Inside an ultra-high-vacuum gate valve, small rollers do two jobs on hardened 5 mm m6 dowels, with 6.4 mm of the dowel's length for each. Four guide a carriage between stainless side walls that lie 5.8 mm from the dowels' axes, and take up to about 180 N each from its slanting drive; two on the gate's nose meet a stainless end wall, must stop the gate with their axis 5.5 mm from it, and then carry up to about 275 N each while the gate lifts 1.8 mm along that wall. They see 150 °C bake-outs and 100,000 cycles between services, with only a film of vacuum grease, and 2,400 are needed a year if one part serves both places.

One roller can do both jobs, because the nose position asks for exactly 11 mm diameter and the same size leaves 0.3 mm at the side walls. At 2,400 a year a single part turned from bar is worth having.

It is plain phosphor bronze with no separate bearing. Bronze runs on the hardened dowel and against the stainless walls without seizing, as like metals might in vacuum. The load on the bore is low: 275 / (5 × 6) = 9 MPa.

The bore is 5.05 mm, about 0.04 mm over the dowel, so the roller turns freely. It can then roll up the end wall as the gate lifts, where a fixed nose would scrape. The 6 mm width leaves 0.4 mm of side play. Both outer edges are chamfered 0.3 mm, so no sharp corner runs on the walls.

The part in FreeCAD (millimetres):

```python
"""Roller."""

import FreeCAD as App
import Part
from FreeCAD import Vector

LEAD_IN = 0.3
DOWEL_D = 5
DOWEL_PLAY = 0.05
ROLLER_D = 11
ROLLER_T = 6


def rim(shape, d, *heights):
    """The round edges of one diameter at the given heights."""
    circles = [e for e in shape.Edges if isinstance(e.Curve, Part.Circle)]
    return [e for e in circles if abs(2 * e.Curve.Radius - d) < 0.001 and any(abs(e.Curve.Center.z - z) < 0.001 for z in heights)]


d = ROLLER_D
bore = DOWEL_D + DOWEL_PLAY
t = ROLLER_T

disc = Part.makeCylinder(d / 2, t, Vector(0, 0, -t / 2))
disc = disc.cut(Part.makeCylinder(bore / 2, t + 2, Vector(0, 0, -t / 2 - 1)))
disc = disc.makeChamfer(LEAD_IN, rim(disc, d, t / 2, -t / 2))

result = disc
Part.show(result)
```
